Behind the hinged grille of our freezer, a panel closes and braces the front of the machine deck. Sizes in mm: x from the middle, plus to the left seen from the front; z from the ground; depth from the panel's outer face.

- Side frames end at x = ±572.8, z = 530. The deck floor's front flange is 12 to 15 deep, lower edge z = 91.2.
- Condenser fins: x -508 to -132, z 133 to 479, 2 deep. All their air comes through a 410 × 360 filter that lies on the panel, centred at x = -320, z = 305.
- A battery, 151 wide and 94 high, stands on the floor at z = 111, centred at x = 300, under a strap 202 wide. It is changed from the front. A cover closes that opening, with 4.2 mm tapping screws at x = 160 and 440, z = 150 and 370.
- An air probe sits in an 8 mm grommet hole at x = -80, z = 200.
- The 6 kg grille hangs on brackets at x = 557, top and bottom.

Yearly need: 3,000.

Two openings decide this panel. The one for the condenser is 380 × 330 mm, nearly the whole finned area. The filter overlaps it by 15 mm on every side, so hardly any air slips past unfiltered.

The battery's opening is 260 × 240 mm. It leaves 29 mm beside each end of the strap for fingers and a tool. It begins 29 mm above the deck floor, so the battery is lifted over a sill. Its top edge is 175 mm above the battery, which gives the hand room to do that.

The rest stays solid, because the panel also braces the deck and carries the grille's brackets near its edge. The lower edge folds in by 15.6 mm and is welded under the floor's flange.

It is 1.2 mm DC01, laser-cut, folded once, welded to floor and side frames and then powder-coated. Four 3.2 mm holes take the cover's tapping screws, and one of 8 mm the probe's grommet.

CAD program (FreeCAD, mm):

```python
"""Front panel. Here y is the height above the ground, and z the depth from the outer face."""

import math

import FreeCAD as App
import Part
from FreeCAD import Vector


def grid(xs, ys):
    return [(x, y) for x in xs for y in ys]


W = 1148
SKIRT, DECK = 90, 530  # lower and upper edge of the deck
COVER_T = 1.2
DECK_W = W - 2 * COVER_T
FILTER_Z = 305
HATCH = (170, 430, 140, 380, 6)
HATCH_HOLES = grid((160, 440), (150, 370))
CONDENSER = (-320, 750)
INTAKE_AT = (-80, 200)
PILOT_42 = 3.2
GROMMET_D = 8


def drill(places, d):
    """Holes at places (x, y) of the panel, through the sheet."""
    return [Part.makeCylinder(d / 2, COVER_T + 2, Vector(x, y, -1)) for x, y in places]


def window(x0, x1, y0, y1, r):
    """A rectangle by its edges, with round corners, through the sheet."""
    box = Part.makeBox(x1 - x0, y1 - y0, COVER_T + 2, Vector(x0, y0, -1))
    corners = [e for e in box.Edges if e.BoundBox.ZLength > COVER_T + 1]
    return box.makeFillet(r, corners)


def deck_panel():
    """A panel with its lower edge folded under the base; the inside radius is one thickness."""
    t = COVER_T
    top = t / 2 + 15
    bend = SKIRT + 2 * t  # axis of the bend, at z = 2 * t

    def point(y, z):
        return Vector(-DECK_W / 2, y, z)

    def arc_middle(r):
        return point(bend - r * math.sqrt(0.5), 2 * t - r * math.sqrt(0.5))

    profile = Part.Wire([
        Part.LineSegment(point(DECK, 0), point(bend, 0)).toShape(),
        Part.Arc(point(bend, 0), arc_middle(2 * t), point(SKIRT, 2 * t)).toShape(),
        Part.LineSegment(point(SKIRT, 2 * t), point(SKIRT, top)).toShape(),
        Part.LineSegment(point(SKIRT, top), point(SKIRT + t, top)).toShape(),
        Part.LineSegment(point(SKIRT + t, top), point(SKIRT + t, 2 * t)).toShape(),
        Part.Arc(point(SKIRT + t, 2 * t), arc_middle(t), point(bend, t)).toShape(),
        Part.LineSegment(point(bend, t), point(DECK, t)).toShape(),
        Part.LineSegment(point(DECK, t), point(DECK, 0)).toShape(),
    ])
    return Part.Face(profile).extrude(Vector(DECK_W, 0, 0))


panel = deck_panel()
panel = panel.cut(window(CONDENSER[0] - 190, CONDENSER[0] + 190, FILTER_Z - 165, FILTER_Z + 165, 6))
panel = panel.cut(window(*HATCH))
panel = panel.cut(drill(HATCH_HOLES, PILOT_42))
panel = panel.cut(drill([INTAKE_AT], GROMMET_D))

result = panel
Part.show(result)
```
